Two of these hold the removable upper tray of a rack panel at its rear corners. An installer undoes them in a crowded cabinet, by hand or, if they are tight, with a flat screwdriver.

- The tray's shelf is 1.2 mm steel with a 4.5 mm hole, whose centre is 4.5 mm from the shelf's side edge.
- Under it stands a brass spacer, 10 mm long, tapped M4 right through. Another screw fills its lower 4.3 mm.
- The pair resists a 20 N rearward push when a plug goes in, and 25 N of cables hanging on the shelf.
- Each also carries the tray's earth bond from the bare steel round the hole to the spacer.
- Dry indoor air; fastened and undone a few times in its life.
- 40,000 a year.

Below the shelf 5.7 mm of thread is free. A 5.5 mm shank passes through the 1.2 mm sheet and puts 4.3 mm into the spacer, about six turns of M4, and stops 1.4 mm short of the other screw. Its end is chamfered 0.4 mm to start easily by feel.

The collar is 8 mm across. With its edge rounded, that leaves 1.45 mm of flat all round the 4.5 mm hole for clamping and for the earth contact, and it stays 0.5 mm inside the shelf's edge. Above it a 6.5 mm knob rises to 7 mm, enough for two fingertips, with a slot 1 mm wide and 1.5 mm deep for the screwdriver. Smooth plated steel this small slips in the fingers, so the knob's side has a straight knurl of 0.6 mm pitch, rolled on before plating: 34 grooves, 0.2 mm deep, which stop 0.6 mm above the collar to leave the die room. Rolling lifts the crests, so the knob is headed to about 6.4 mm and finishes at 6.5 mm.

The loads are small for M4, so plain cold-heading steel C10C does. At 40,000 a year I have it headed and the thread and knurl rolled, which wastes far less metal than turning from 8 mm bar. Nickel plating keeps the contact face clean and conducting.

The model, in CadQuery:

```python
"""Thumb screw."""

import cadquery as cq

M4 = 4
LEAD_IN = 0.4
EDGE_R = 0.3
COLLAR_D, COLLAR_T, KNOB_D, KNOB_H, SHANK_L, DRIVE = 8, 2.5, 6.5, 7, 5.5, (1, 1.5)
GROOVES, GROOVE_DEPTH = 34, 0.2  # a straight knurl of 0.6 mm pitch round the knob

screw = (
    cq.Workplane("XZ")
    .polyline([(0, -SHANK_L), (M4 / 2 - LEAD_IN, -SHANK_L), (M4 / 2, LEAD_IN - SHANK_L), (M4 / 2, 0), (COLLAR_D / 2, 0),
               (COLLAR_D / 2, COLLAR_T), (KNOB_D / 2, COLLAR_T), (KNOB_D / 2, KNOB_H), (0, KNOB_H)])
    .close()
    .revolve(360, (0, 0, 0), (0, 1, 0))
    .edges("%CIRCLE")
    .filter(lambda e: e.radius() > M4 / 2 + EDGE_R)
    .fillet(EDGE_R)
)
slot = cq.Workplane("XY", origin=(0, 0, KNOB_H)).box(COLLAR_D, DRIVE[0], 2 * DRIVE[1])
knurl = (
    cq.Workplane("XY", origin=(0, 0, COLLAR_T + 2 * EDGE_R))  # clear of the fillet at the collar
    .polarArray(KNOB_D / 2, 0, 360, GROOVES)
    .polygon(4, 2 * GROOVE_DEPTH)  # a square with one corner inward cuts each V
    .extrude(KNOB_H)
)

result = screw.cut(slot).cut(knurl)
```
